A swing bolt clamps the door of a laboratory oven. This part anchors the bolt to the cabinet and lets it swing aside.

Dimensions are from the mounting face and from the midpoint between its two screws, seen from the front.

- Screws: M5, 7.5 mm left and right on a level line. Heads are 8.5 mm across and 5 mm high.
- Bolt pin: upright, 6 mm thick, 21.5 mm in front and 3 mm left. It has 25.25 mm between its head and its clip groove.
- Bolt eye: 13.5 mm high; it needs 10 mm of free radius behind the pin.
- Swing: from straight forward to 110° to the right, with a stop there. The shank is 9.5 mm thick.
- Pull: 1.2 kN straight forward.
- Indoor air; made 400 times a year.

I take a block of S235 bar, 34 mm wide, 25 mm high and 35 mm deep, and mill one slot through it from side to side. That forms the base and both ears at once, and leaves the sides open for the bolt to swing. The 25 mm height fits the pin with 0.25 mm to spare.

The slot is 14 mm high, 0.25 mm more than the eye above and below, and it also admits the 8.5 mm screw heads. Each ear keeps 5.5 mm.

The base is 6 mm thick. Each ear pulls with 600 N, 9.75 mm from the screw line, where the holes leave 23 mm of width: 600 x 9.75 x 6 / (23 x 6²) = 42 MPa.

With 5 mm heads on that base, 10.5 mm remains behind the pin, so the eye turns freely. The right-hand head also serves as the stop: the shank meets it at about 110°.

The pin hole is reamed to 6.1 mm through both ears in line, so that the pin does not bind.

The model, in FreeCAD:

```python
"""Clevis, lying on its mounting face: z points forward, y up and x to the right, seen from the front."""

import FreeCAD as App
import Part
from FreeCAD import Vector

CLEAR = {3: 3.4, 4: 4.5, 5: 5.5, 8: 9}
PANEL = 1.5
STILE_X = 205
PLAY = 0.2
CLAMP_X, SWING_Y, SWING_PIN = 202, -23, 6
CLEVIS_W, CLEVIS_H, CLEVIS_L, CLEVIS_GAP, CLEVIS_BASE, CLEVIS_SCREWS = 34, 25, 35, 14, 6, (-7.5, 7.5)


def pad(w, h, z0, z1):
    return Part.makeBox(w, h, z1 - z0, Vector(-w / 2, -h / 2, z0))


p = pad(CLEVIS_W, CLEVIS_H, 0, CLEVIS_L)
p = p.cut(pad(CLEVIS_W, CLEVIS_GAP, CLEVIS_BASE, CLEVIS_L))
for x in CLEVIS_SCREWS:
    p = p.cut(Part.makeCylinder(CLEAR[5] / 2, CLEVIS_BASE + 2, Vector(x, 0, -1)))
p = p.cut(Part.makeCylinder(
    (SWING_PIN + PLAY / 2) / 2,
    CLEVIS_H + 2,
    Vector(CLAMP_X - STILE_X, -CLEVIS_H / 2 - 1, -SWING_Y - PANEL),
    Vector(0, 1, 0),
))

result = p
Part.show(result)
```
